A motor circuit breaker has to open on a lasting overload. In each of its three poles a heater carries the current, and a part beside it must push the trip bar as it warms. You design that part; it carries no current itself.

Heights are from the axis of an M3 adjusting screw at the part's lower end, depths from the heater's front face.
- The heater's solid crown, 16 mm wide, spans heights 53.5 to 61.5 and is the only support. Two hot legs hang below it, down to 4.5; don't touch them.
- The screw's nut, 5.5 mm across flats, goes on the heater's side.
- The trip bar's paddle is 5 mm in front. The screw is set 0.4 mm short of it when cold.
- The bar itself, at height 22.5, comes to within 4 mm of the heater's face.
- The chamber's floor is at -7.5.
- A 2.5 mm wire feeds one of the legs. It runs forward from the heater's face at height 5.5, and its near side is 6 mm from the heater's middle line; don't touch it either.

To trip, the paddle must move 1.6 mm against 3 N, with the part at about 82 °C. 9,000 a year.

From 20 °C the strip has 62 K in which to close the gap, move the paddle and build up 3 N. I use TB 20110, a bimetal that bends strongly, 1.2 mm thick and 10 wide, stamped and then joggled.

It hangs from the heater's crown, spot welded there, with 53 mm free down to the screw. It bends by 39e-6 x 53² / (2 x 1.2) = 0.046 mm a kelvin, or 2.8 mm in all. Gap and paddle take 2.0. The last 0.8 mm is held back as spring, at about 3.9 N/mm, which covers the 3 N.

The layer that expands more faces the heater, so the strip bends away from it, toward the paddle. A joggle of 0.8 mm just below the weld holds the strip off the hot legs; lying flat on them, it would short part of the heater. The front face is then 2 mm from the trip bar, enough for the bend at that height.

The tip narrows to 7 mm, which leaves 2.5 mm to the wire beside it. Its 3.4 mm hole passes the screw, and the nut is brazed behind it.

The model, in build123d:

```python
"""Breaker bimetal. TB 20110 (DIN 1715). It hangs from the heater's crown, joggled clear of the legs. The calibration screw, in a nut at its tip and origin,
moves 0.046 a kelvin and pushes the trip bar's paddle 22.5 from the axis: 3 N and 82 C unlatch the breaker. In air of 40 C that takes
120% of its rating, or a minute at the stalled motor's 66 A.
y runs up from the screw's axis. z = 0 is the face toward the paddle, 2 in front of the heater's face, and z runs back toward the heater."""

from itertools import pairwise
from math import atan2, cos, degrees, dist, radians, sin, tan
from build123d import *

SHEET, BEND_R = 2, 2  # strip()'s defaults; this part gives its own
M3_CLEAR = 3.4
BIMETAL_T = 1.2
BIMETAL_W = 10
BIMETAL_Z = (11.5, 77)
BIMETAL_TIP_W, BIMETAL_TAPER_Z, BIMETAL_JOGGLE, BIMETAL_JOGGLE_Z = 7, (28, 42), 0.8, (65, 68.5)
CALIBRATION_Z = 15.5


def turned(point, angle, about=(0, 0)):
    """A point turned anticlockwise about another."""
    u, v, a = point[0] - about[0], point[1] - about[1], radians(angle)
    return about[0] + u * cos(a) - v * sin(a), about[1] + u * sin(a) + v * cos(a)


def polar(radius, angle, centre=(0, 0)):
    return turned((centre[0] + radius, centre[1]), angle, centre)


def bearing(start, end):
    return degrees(atan2(end[1] - start[1], end[0] - start[0]))


def mid(size, centre=0):
    """The span of that size about a centre."""
    return centre - size / 2, centre + size / 2


def outline(points, r=0):
    clockwise = sum((b[0] - a[0]) * (b[1] + a[1]) for a, b in pairwise([*points, points[0]])) > 0
    with BuildSketch() as sketch:
        Polygon(*(points[::-1] if clockwise else points), align=None)
        if r:
            fillet(sketch.vertices(), r)
    return sketch.sketch


def strip(path, t=SHEET, r=BEND_R):
    """The section of a bent strip: path runs along its middle from corner to corner, r is the inside radius."""
    headings = [bearing(a, b) for a, b in pairwise(path)]
    with BuildSketch() as sketch:
        with BuildLine():
            for side in (1, -1):
                last = polar(side * t / 2, headings[0] + 90, path[0])
                for corner, (before, after) in zip(path[1:], pairwise(headings)):
                    turn = (after - before + 180) % 360 - 180
                    entry = polar(-(r + t / 2) * tan(radians(abs(turn) / 2)), before, corner)
                    centre = polar(r + t / 2, before + (90 if turn > 0 else -90), entry)
                    start = polar(side * t / 2, before + 90, entry)
                    if dist(last, start) > 1e-6:
                        Line(last, start)
                    last = turned(start, turn, centre)
                    ThreePointArc(start, turned(start, turn / 2, centre), last)
                end = polar(side * t / 2, headings[-1] + 90, path[-1])
                if dist(last, end) > 1e-6:
                    Line(last, end)
            for point, heading in ((path[0], headings[0]), (path[-1], headings[-1])):
                Line(polar(t / 2, heading + 90, point), polar(t / 2, heading - 90, point))
        make_face()
    return sketch.sketch


def lay(solid, span, axis, mode):
    """Adds a feature that was grown from z = 0 to the piece in hand, from span[0] toward span[1] along the axis."""
    plane, sense = {"X": (Plane.YZ, 1), "Y": (Plane.XZ, -1), "Z": (Plane.XY, 1)}[axis]
    if (span[1] - span[0]) * sense < 0:
        solid = solid.mirror(Plane.XY)
    add(plane.offset(sense * span[0]).location * solid, mode=mode)


def pad(sketch, span, axis="Z", draft=0, mode=Mode.ADD):
    """Extrudes a sketch over a span; with draft it narrows from the span's start."""
    with BuildPart() as feature:
        extrude(sketch, abs(span[1] - span[0]), dir=(0, 0, 1))
    walls = feature.faces().filter_by(Plane.XY, reverse=True)
    lay(feature.solid().draft(walls, Plane.XY, draft) if draft else feature.part, span, axis, mode)


def cut(sketch, span, axis="Z", draft=0):
    pad(sketch, span, axis, draft, Mode.SUBTRACT)


def boss(points, d, span, axis="Z", draft=0, mode=Mode.ADD):
    length = abs(span[1] - span[0])
    with BuildPart() as feature:
        with Locations(*[(u, v, length / 2) for u, v in points]):
            if draft:
                Cone(d / 2, d / 2 - length * tan(radians(draft)), length)
            else:
                Cylinder(d / 2, length)
    lay(feature.part, span, axis, mode)


def bore(points, d, span, axis="Z", draft=0):
    boss(points, d, span, axis, draft, Mode.SUBTRACT)


AXIS = [(0, 0)]

(tip, top), (narrow, wide), (low, high) = [[z - CALIBRATION_Z for z in span] for span in (BIMETAL_Z, BIMETAL_TAPER_Z, BIMETAL_JOGGLE_Z)]
half, root = BIMETAL_T / 2, BIMETAL_T / 2 + BIMETAL_JOGGLE
with BuildPart() as bimetal:
    pad(strip([(tip, half), (low, half), (high, root), (top, root)], BIMETAL_T, 2 * BIMETAL_T), mid(BIMETAL_W), "X")
    for inner, outer in zip(mid(BIMETAL_TIP_W), mid(BIMETAL_W)):
        cut(outline([(inner, tip), (inner, narrow), (outer, wide), (outer, tip)]), (0, BIMETAL_T))
    bore(AXIS, M3_CLEAR, (0, BIMETAL_T))

result = bimetal.part
```
